This servo wheel has to turn round a fixed boss that stands in the middle of it. Heights are in mm above the plate that the boss stands on.

- Boss: 7 across, on the wheel's axis, top at 3.65.
- Driven by a hardened pinion, 12 teeth of module 0.3, 20 degrees, shifted out by 0.5 module, 9.6 from the axis, teeth from 0.55 to 2.1. Force 29 N at stall.
- Must turn a hardened pinion above the boss. Its lower end, from 3.7 to a shoulder at 5.2, has 11 teeth of module 0.4, shifted out by 0.5 and ground to 4.9 across. Torque 0.22 N m, reversing.
- Screw heads on the plate reach 0.5, and a wheel under the driving pinion 0.55.
- Another pinion, radius 3.95, turns 9.6 away from 2.15 upward; a wheel passes overhead at 5.4.
- Housing radius 8.1.
- 1,000 rpm, greased, 5,000 a year.

The teeth must lie low and the pinion sits above the boss, so the wheel takes the shape of a hat. Its brim has 52 teeth and is 1.2 mm thick, from 0.75 to 1.95 mm above the plate. That clears the wheel and the screw heads below and the neighbouring pinion above.

The crown is 10 mm outside and 7.4 mm inside. It leaves 0.2 mm round the boss and 0.65 mm to the other pinion. Its 1.4 mm web closes the top 0.15 mm above the boss.

A star-shaped hole in the web takes the pinion's reduced teeth, with 0.025 mm of interference on their tips. For this press the wheel should be softer than the pinion, so it is 42CrMo4 bought quenched and tempered: turned, broached and hobbed, with no hardening afterwards. Soft-annealed bar won't do, as the flanks see about 1270 MPa at stall. Brass would press as easily, but its flanks would dent against the hard driving pinion. The teeth are shifted in by half a module to keep the 9.6 mm centres.

CAD program (CadQuery, mm):

```python
"""Second wheel, crown up. z = 0 is the underside of its brim, 0.75 above the plate that the boss stands on.

FIRST_Z and the levels worked out from it count from the underside of the servo's case, 13.6 below that plate.
"""

import math
import cadquery as cq

LEAD_IN = 0.3


class Gear:
    """Involute spur teeth; backlash is this gear's share, and top is taken off the tips, in modules."""

    def __init__(self, module, teeth, shift, backlash, top=0):
        self.module = module
        self.teeth = teeth
        self.shift = shift
        self.backlash = backlash
        self.top = top

    @property
    def pitch_r(self):
        return self.module * self.teeth / 2

    @property
    def tip_r(self):
        return self.pitch_r + self.module * (1 + self.shift - self.top)

    @property
    def root_r(self):
        return self.pitch_r - self.module * (1.25 - self.shift)

    def half_tooth(self, r):
        """Half the angle that a tooth takes at radius r."""
        a = math.radians(PRESSURE_ANGLE)
        b = math.acos(min(1, self.pitch_r * math.cos(a) / r))
        thick = self.module * (math.pi / 2 + 2 * self.shift * math.tan(a)) - self.backlash
        return math.degrees(thick / 2 / self.pitch_r + math.tan(a) - a - math.tan(b) + b)


PRESSURE_ANGLE, SHIFT = 20, 0.5
MIDDLE_LASH = 0.025
SLOW_LASH = 0.015
SECOND_WHEEL = Gear(0.3, 52, -SHIFT, MIDDLE_LASH)
SECOND_PINION = Gear(0.4, 11, SHIFT, SLOW_LASH, 0.1)
FIRST_FACE = 0.8
SECOND_FACE = 1.2
OUTPUT_FACE = 3
SECOND_STUB = 4.9
SECOND_PILOT = 4.1
PRESS = 0.025
TOOTH_BREAK = 0.1
HUB_D, HOLLOW_D, HUB_WEB = 10, 7.4, 1.4  # the second wheel's hat
FIRST_Z = 13.35
WHEEL_GAP = 0.2
OUTPUT_GAP = 0.25
SECOND_Z = FIRST_Z + FIRST_FACE + WHEEL_GAP
THIRD_PINION_Z = SECOND_Z + SECOND_FACE + WHEEL_GAP
OUTPUT_Z = THIRD_PINION_Z
THIRD_Z = OUTPUT_Z + OUTPUT_FACE + OUTPUT_GAP
HUB_TOP = THIRD_Z - WHEEL_GAP


def polar(r, degrees):
    return r * math.cos(math.radians(degrees)), r * math.sin(math.radians(degrees))


def turned(*points):
    """A solid turned about the z axis, from the (radius, z) points of half its section."""
    return cq.Workplane("XZ").polyline(points).close().revolve(360, (0, 0, 0), (0, 1, 0))


def tooth_gaps(gear, height):
    """All the gaps of a gear, with round roots; a tooth stands on +x."""
    pitch = 360 / gear.teeth
    foot, tip = gear.root_r + gear.module / 4, gear.tip_r + 0.02
    radii = (foot, (3 * foot + 2 * tip) / 5, tip)
    near = [polar(r, gear.half_tooth(r)) for r in radii]
    far = [polar(r, pitch - gear.half_tooth(r)) for r in radii]
    gap = (
        cq.Workplane("XY")
        .moveTo(*near[0])
        .threePointArc(polar(gear.root_r, pitch / 2), far[0])
        .threePointArc(far[1], far[2])
        .lineTo(*polar(tip + gear.module, pitch / 2))
        .lineTo(*near[2])
        .threePointArc(near[1], near[0])
        .close()
        .extrude(height)
        .val()
    )
    return cq.Workplane("XY").polarArray(0, 0, 360, gear.teeth).eachpoint(lambda loc: gap.moved(loc))


def star(gear, stub_d, pilot_d, play):
    """Corners of the broached hole that takes a pinion's stub: the tips centre it and the flanks carry the torque. A negative play is a press on the tips."""
    inner, outer = pilot_d / 2, (stub_d + play) / 2
    flank = [(r, gear.half_tooth(r) + math.degrees(max(play, 0) / 2 / r)) for r in (inner, (inner + outer) / 2, outer)]
    tooth = [(r, -a) for r, a in flank] + [(outer, 0)] + flank[::-1]
    return [polar(r, a + k * 360 / gear.teeth) for k in range(gear.teeth) for r, a in tooth]


def star_hole(gear, stub_d, pilot_d, play, height):
    pilot = cq.Workplane("XY").circle(pilot_d / 2 + 0.001).extrude(height)
    return cq.Workplane("XY").polyline(star(gear, stub_d, pilot_d, play)).close().extrude(height).union(pilot)


def countersink(d, z):
    return turned((0, z), (d / 2, z), (0, z - d / 2))


HUB_H = HUB_TOP - SECOND_Z
SECOND_MOUTH = SECOND_PILOT + 2 * LEAD_IN

tip, hub, hollow, c = SECOND_WHEEL.tip_r, HUB_D / 2, HOLLOW_D / 2, TOOTH_BREAK
result = (
    turned((hollow, 0), (tip - c, 0), (tip, c), (tip, SECOND_FACE - c), (tip - c, SECOND_FACE), (hub, SECOND_FACE), (hub, HUB_H - LEAD_IN), (hub - LEAD_IN, HUB_H),
           (0, HUB_H), (0, HUB_H - HUB_WEB), (hollow, HUB_H - HUB_WEB))
    .cut(tooth_gaps(SECOND_WHEEL, SECOND_FACE))
    .cut(star_hole(SECOND_PINION, SECOND_STUB, SECOND_PILOT, -PRESS, HUB_H))
    .cut(countersink(SECOND_MOUTH, HUB_H))
)
```
